- Holds a welding torch on a robot's tool bracket and lets it be changed with one hex key.
- Datum: the torch's axis, z from the clamp's end on the hose side.
- Torch: its shank wears an insulating sleeve of Ø36, from z 0 to 38, with a 2.5 mm slit along one side. A plastic key on the shank, 2.2 mm wide, stands out to 20 mm from the axis, from z 0 to 14. It must fix the torch's angle.
- Bracket: a flat face 26 mm from the axis, opposite the key, 32 mm wide. Two M5 screws come through it at z 17 and 31 and reach 6 mm beyond it. They must not touch the sleeve.
- Load: torch and hose, 50 N at most.
- Spatter and heat from the arc.
- 150 a year.

One slit does two jobs here: it lets the ring close, and it takes the torch's key. It is 2.5 mm wide for a 2.2 mm key, which fixes the torch's angle to about half a degree either way.

The clamp is a ring turned from 6061, Ø56 by 38 mm long, to use the sleeve's whole length. Two M4 screws cross the slit at z 10 and 28, in the middle of the 10 mm wall. Their heads sit in milled pockets, and their threads are in the clamp itself, so no nuts can be lost. Even 1 kN of squeeze holds 2 × 1,000 × 0.15 = 300 N against the 50 N asked.

Opposite the slit, a flat is milled 26 mm from the axis. It leaves 8 mm of wall for the M5 threads, so the bracket's screws end about 2 mm short of the sleeve.

CAD program (OpenSCAD, mm):

```openscad
// Torch clamp.

$fn = 180;
eps = 0.01;

LEAD_IN = 0.5;
EDGE = 1;

d = 56;
bore = 36;
length = 38;
flat = 26;
slit = 2.5;
screw_at = 23;
screws = [10, 28];
seat = 7;
mounts = [17, 31];

PINCH_THREAD = 4;
PINCH_CLEARANCE = 4.5;
PINCH_LENGTH = 18;
PINCH_SEAT = 8;
MOUNT_THREAD = 5;

CLAMP_PROFILE = [
    [bore / 2 + LEAD_IN, 0],
    [d / 2 - EDGE, 0],
    [d / 2, EDGE],
    [d / 2, length - EDGE],
    [d / 2 - EDGE, length],
    [bore / 2, length],
    [bore / 2, LEAD_IN]
];

// Clearance hole down to the slit, thread beyond it.
module pinch_screw() {
    translate([0, seat + eps, 0])
        rotate([90, 0, 0])
            cylinder(d = PINCH_CLEARANCE, h = seat - slit / 2 + 0.2 + eps);
    translate([0, -slit / 2 + eps, 0])
        rotate([90, 0, 0])
            cylinder(d = PINCH_THREAD, h = PINCH_LENGTH + 0.5 + eps);
}

// Flat seat for a screw head, open to the outside.
module pinch_seat() {
    hull()
        for (x = [0, 10])
            translate([x, seat, 0])
                rotate([-90, 0, 0])
                    cylinder(d = PINCH_SEAT, h = d);
}

module mount_hole() {
    translate([-flat - eps, 0, 0])
        rotate([0, 90, 0])
            cylinder(d = MOUNT_THREAD, h = flat - bore / 2 + 0.5 + eps);
}

difference() {
    rotate_extrude() polygon(CLAMP_PROFILE);

    // flat
    translate([-d, -d, -1]) cube([d - flat, 2 * d, length + 2]);

    // slit
    translate([0, -slit / 2, -1]) cube([d, slit, length + 2]);

    for (z = screws)
        translate([screw_at, 0, z]) {
            pinch_seat();
            pinch_screw();
        }

    for (z = mounts)
        translate([0, 0, z]) mount_hole();
}
```
